Grippers bolt to this part, under the wrist of a 180 kg palletizing robot.

Its lower face is the datum and follows ISO 9409-1-125-6-M10: six M10 threads on a 125 mm circle, a pilot bore of 80 mm and a 10 mm dowel hole on the same circle. 45 mm above is the output of the wrist's reducer, a disc of 130 mm with six M10 threads, 18 deep, on a 104 mm circle, and a grease plug in its middle that fitters must reach from below. The reducer's fixed case, 190 mm across, begins at 60 mm.

An index block for zeroing, with a hollow back of 95 mm radius, sits against the flange from 39 mm up and is held by one radial M4 screw at 44.5 mm, 12° from the dowel hole, clockwise as seen from above. Torque peaks at 870 N m as loads are turned. Grippers are changed often, so the face must not rust. 300 a year.

The standard sets the lower end and the reducer the upper; what is left is how to join them. The body is 160 mm across. Its top has a 130 mm recess, 5 mm deep, which centres it on the reducer's output.

Six M10 screws go up from the tool face, with heads sunk 20 mm so that the gripper sits flat. They are turned 15° from the gripper's threads, which leaves over 4 mm of metal between the holes. At 870 N m each carries 870 / 0.052 / 6 = 2.8 kN, which friction holds.

A 50 mm bore through the middle leaves the grease plug within reach. At the top a rim of 190 mm, 11 thick, gives the index block its seat and matches the reducer's case, 10 mm below it. Under the rim runs a 150 mm neck.

It is turned from C45, then drilled on the mill, where the dowel hole is bored true to the pilot. Nickel, 10 µm thick, guards the bare face; paint would chip at every change of gripper.

CAD program (CadQuery, mm):

```python
"""Tool flange."""

import math
import cadquery as cq

FLANGE_DROP = 227
PITCH = {4: 0.7, 10: 1.5}
TAP_DRILL = {4: 3.3, 10: 8.5}
CLEAR = {10: 11}
LEAD_IN = 1
HAND_CASE_D = 190
HAND_OUTPUT_D = 130
HAND_OUTPUT_Z = -182
HAND_OUTPUT_CIRCLE = 104
TOOL_D, TOOL_CIRCLE, TOOL_PILOT, TOOL_H, TOOL_RIM_T = 160, 125, 80, 50, 11  # ISO 9409-1-125-6-M10
MARK_ANGLE = -12
BORE_D, PILOT_DEPTH = 50, 10


def drilled(plane, points, d, depth, core, deep):
    """The rooms of stepped blind holes; each ends in the drill's point."""
    tip = deep + core / 2 * math.tan(math.radians(31))
    room = (
        cq.Workplane("XZ")
        .polyline([(0, 0.5), (d / 2, 0.5), (d / 2, -depth), (core / 2, -depth), (core / 2, -deep), (0, -tip)])
        .close()
        .revolve(360, (0, 0, 0), (0, 1, 0))
        .val()
    )
    return cq.Workplane(plane).pushPoints(points).eachpoint(lambda loc: room.moved(loc), True)


def tapped(plane, points, d, depth):
    """A blind thread is drilled three pitches deeper."""
    return drilled(plane, points, d, depth, TAP_DRILL[d], depth + 3 * PITCH[d])


def circle_of(diameter, count, start=0):
    angles = [math.radians(start + 360 * k / count) for k in range(count)]
    return [(diameter / 2 * math.cos(a), diameter / 2 * math.sin(a)) for a in angles]


mark = math.radians(MARK_ANGLE)
BOTTOM = cq.Plane(origin=(0, 0, 0), xDir=(1, 0, 0), normal=(0, 0, -1))
INDEX_FACE = cq.Plane(
    origin=(HAND_CASE_D / 2 * math.cos(mark), HAND_CASE_D / 2 * math.sin(mark), TOOL_H - TOOL_RIM_T / 2),
    xDir=(0, 0, 1),
    normal=(math.cos(mark), math.sin(mark), 0),
)
TOOL_SEAT = FLANGE_DROP + HAND_OUTPUT_Z
TOOL_NECK, TOOL_SINK, TOOL_DOWEL = (150, 27, TOOL_H - TOOL_RIM_T), (17.5, 20), (10, 12)  # the groove under the rim, the screws' counterbores, the dowel's seat

neck_d, neck_start, neck_end = TOOL_NECK
outside = [
    (TOOL_D / 2 - LEAD_IN, 0),
    (TOOL_D / 2, LEAD_IN),
    (TOOL_D / 2, neck_start),
    (neck_d / 2, neck_start),
    (neck_d / 2, neck_end),
    (HAND_CASE_D / 2 - LEAD_IN, neck_end),
    (HAND_CASE_D / 2, neck_end + LEAD_IN),
    (HAND_CASE_D / 2, TOOL_H - LEAD_IN),
    (HAND_CASE_D / 2 - LEAD_IN, TOOL_H),
]
inside = [
    (TOOL_PILOT / 2 + LEAD_IN, 0),
    (TOOL_PILOT / 2, LEAD_IN),
    (TOOL_PILOT / 2, PILOT_DEPTH),
    (BORE_D / 2 + LEAD_IN, PILOT_DEPTH),
    (BORE_D / 2, PILOT_DEPTH + LEAD_IN),
    (BORE_D / 2, TOOL_SEAT - LEAD_IN),
    (BORE_D / 2 + LEAD_IN, TOOL_SEAT),
    (HAND_OUTPUT_D / 2, TOOL_SEAT),
    (HAND_OUTPUT_D / 2, TOOL_H - LEAD_IN),
    (HAND_OUTPUT_D / 2 + LEAD_IN, TOOL_H),
]

result = (
    cq.Workplane("XZ")
    .polyline(outside + inside[::-1])
    .close()
    .revolve(360, (0, 0, 0), (0, 1, 0))
    .copyWorkplane(cq.Workplane(BOTTOM))
    .pushPoints(circle_of(HAND_OUTPUT_CIRCLE, 6, 15))
    .cboreHole(CLEAR[10], *TOOL_SINK)
    .cut(tapped(BOTTOM, circle_of(TOOL_CIRCLE, 6, 30), 10, 16))
    .cut(drilled(BOTTOM, circle_of(TOOL_CIRCLE, 1), *TOOL_DOWEL, 9.6, 14))
    .cut(tapped(INDEX_FACE, [(0, 0)], 4, 11))
)
```
